A gas cutter takes oxygen and propane from the user's hoses at the back of its control box and passes them to two hoses that rise to the torch. One piece should anchor all four connections and take the pull of the hoses.

- It sits on the box's rear wall, 1.9 mm steel, held through two 5.5 mm holes 16 mm apart on a level line. Datum: midway between them.
- The wall's edge is 28.5 mm to one side of the datum. Its top is 22 mm above the datum.
- Two inlets face backward. Their unions have spigots 12 mm in diameter, 6 mm long, with a 6 mm bore.
- Two outlets face up, with spigots 9 mm in diameter, 5 mm long, and a 5 mm bore. Their hose nuts are 17 mm across flats and need spanner room.
- Oxygen at 6 bar, propane at 0.5 bar; the gases must never meet.
- The unions are brass and must be leak-tight for life.
- Outdoors, 400 a year.

A block with drilled passages keeps both gas lines in one solid piece. I saw it from flat brass bar, 54 × 24 × 34 mm. Brass brazes well to the brass unions, and a casting would save little on so plain a shape.

The lines are 33 mm apart. That leaves 13 mm between the corners of neighbouring hose nuts for a spanner, and more than 20 mm of solid metal between the gases. The 54 mm length stays within the wall's edge.

Each line is two drillings that meet at a right angle: 6 mm from the back and 5 mm from the top. No passage needs a plug. Counterbored sockets with 0.1 mm for filler locate the spigots.

Two blind M5 threads, 12 mm deep, enter from the wall side. They lie 17 mm below the inlets, so more than 11 mm of brass separates them from the gas.

CAD program (CadQuery, mm):

```python
"""Distributor.

The origin is the middle of the face that lies on the wall, 9 mm above the brief's datum; y points backward, z up.
"""

import math
import cadquery as cq

BRAZE_GAP = 0.1
PITCH = {3: 0.5, 4: 0.7, 5: 0.8, 6: 1, 8: 1.25, 16: 2}  # ISO coarse threads
UNION_SPIGOT = (9, 5)
UNION_BORE = 5
INLET_SPIGOT = (12, 6)
INLET_BORE = 6
MANIFOLD = (54, 24, 34)
MANIFOLD_PORTS = 33
MANIFOLD_OUT_Y = 12
MANIFOLD_IN_Z, MANIFOLD_SCREWS = 8, [(-8, -9), (8, -9)]
POINT = 1 / math.tan(math.radians(59))  # height of a drill's point, in radii


def section(*points):
    """A round piece about the y axis, through points (diameter, y)."""
    return (
        cq.Workplane("XY")
        .polyline([(d / 2, y) for d, y in points])
        .close()
        .revolve(360, (0, 0), (0, 1))
    )


def tapped(size, length):
    """What drill and tap take away: threads are plain, at their major diameter."""
    pitch = PITCH[size]
    d, depth = size - pitch, length + 3 * pitch
    return section(
        (0, 0), (size, 0), (size, length), (d, length), (d, depth), (0, depth + POINT * d / 2)
    )


PORTS_X, MANIFOLD_TOP = (-MANIFOLD_PORTS / 2, MANIFOLD_PORTS / 2), MANIFOLD[2] / 2

block = (
    cq.Workplane("XY")
    .box(*MANIFOLD, centered=(True, False, True))
    .faces(">Z")
    .workplane(origin=(0, MANIFOLD_OUT_Y, MANIFOLD_TOP))
    .pushPoints([(x, 0) for x in PORTS_X])
    .cboreHole(
        UNION_BORE, UNION_SPIGOT[0] + BRAZE_GAP, UNION_SPIGOT[1], depth=MANIFOLD_TOP - MANIFOLD_IN_Z
    )
)

back = MANIFOLD[1]
socket_d, socket_end = INLET_SPIGOT[0] + BRAZE_GAP, back - INLET_SPIGOT[1]
bore_end = MANIFOLD_OUT_Y - 3
inlet = section(
    (0, back),
    (socket_d, back),
    (socket_d, socket_end),
    (INLET_BORE, socket_end),
    (INLET_BORE, bore_end),
    (0, bore_end - POINT * INLET_BORE / 2),
)
for x in PORTS_X:
    block = block.cut(inlet.translate((x, 0, MANIFOLD_IN_Z)))

screw_hole = tapped(5, 12)
for x, z in MANIFOLD_SCREWS:
    block = block.cut(screw_hole.translate((x, 0, z)))

result = block
```
